A robot's rubber track is driven by teeth that reach into windows in it, 60 mm apart; we need 200 of these toothed parts a year. The track lies on drums of 136 mm diameter, with its steel cords 8.4 mm deeper. Each window is 34 mm long at the track's inner face and 18 mm wide, and its ends lean in by 30 degrees. Guide horns start 10 mm to either side of the middle. The part sits on a 43.9 mm barrel between two flanges of 84 mm diameter, held by four M8 bolts on a 64 mm circle. The drums beside it are open between radii of 43 and 58 mm, but for four 22 mm wide spokes in line with the bolts. One tooth may take 1,440 N, in abrasive soil.

The cords run at a radius of 76.4 mm, whose circumference is 480 mm, so there are eight teeth. Bending is slight: even at the tip, 1,440 N × 20 mm on a root about 24 mm thick gives some 20 MPa. Abrasion decides, hence wear steel of 450 HB, laser-cut to profile, with only bore and bolt holes milled.

At 15 mm thick, the disc clears the window by 1.5 mm and the horns by 2.5 mm on each side. Involute flanks roll into the leaning ends of the windows, with 2 mm of play per side at the cords. Tips stand 16 mm above the drums and are rounded by 3 mm.

Eight 14 mm holes on a radius of 51 mm lie outside the flanges. Four of them are in line with the drums' openings, so mud can escape sideways there.

The part in build123d (millimetres):

```python
"""Sprocket. Eight teeth that push on the ends of the track's windows."""

import math
from build123d import *

CLEAR = {3: 3.4, 4: 4.5, 5: 5.5, 6: 6.6, 8: 9, 10: 11, 12: 13, 16: 16.3}
DRUM_R = 68
LINK = 60
TEETH = 8
PITCH_R = TEETH * LINK / math.tau
CORD = PITCH_R - DRUM_R  # depth of the steel cords
POCKET_L = 34
FLANK = 30
SPROCKET_PILOT = 44
SPROCKET_CIRCLE = 64
TOOTH_T, TOOTH_H, TOOTH_PLAY, ROOT_R, TOOTH_ROUND, MUD_HOLE_R, MUD_HOLE_D = 15, 16, 2, 64, 3, 51, 14
DRUM_SPOKES = 4
BOLT_TURN = 45


def cos(degrees):
    return math.cos(math.radians(degrees))


def tan(degrees):
    return math.tan(math.radians(degrees))


def sprocket_disc(shape, thickness):
    """The shape as a flat disc, bored for the barrel and drilled for the four bolts."""
    with BuildPart() as disc:
        extrude(shape, thickness)
        with Locations((0, 0, thickness)):
            CounterSinkHole(SPROCKET_PILOT / 2, SPROCKET_PILOT / 2 + 0.6, counter_sink_angle=90)
        with PolarLocations(SPROCKET_CIRCLE / 2, DRUM_SPOKES, BOLT_TURN):
            Hole(CLEAR[8] / 2)
    return disc.part


def flank_point(radius):
    """On the involute that rolls into the track's straight pockets, with play on each side."""
    base, half = PITCH_R * cos(FLANK), POCKET_L / 2 - CORD * tan(FLANK) - TOOTH_PLAY
    pressure = math.acos(min(base / radius, 1))
    angle = half / PITCH_R + tan(FLANK) - math.radians(FLANK) - math.tan(pressure) + pressure
    return radius * math.cos(angle), radius * math.sin(angle)


root, pitch, tip = (flank_point(radius) for radius in (ROOT_R - 1, PITCH_R, DRUM_R + TOOTH_H))
with BuildSketch() as tooth:
    with BuildLine():
        Line((root[0], 0), root)
        ThreePointArc(root, pitch, tip)
        Line(tip, (tip[0], 0))
        mirror(about=Plane.XZ)
    make_face()
with BuildSketch() as shape:
    Circle(ROOT_R)
    with PolarLocations(0, TEETH):
        add(tooth.sketch)
    fillet(shape.vertices(), TOOTH_ROUND)
    with PolarLocations(MUD_HOLE_R, TEETH):
        Circle(MUD_HOLE_D / 2, mode=Mode.SUBTRACT)

result = sprocket_disc(shape.sketch, TOOTH_T)
```
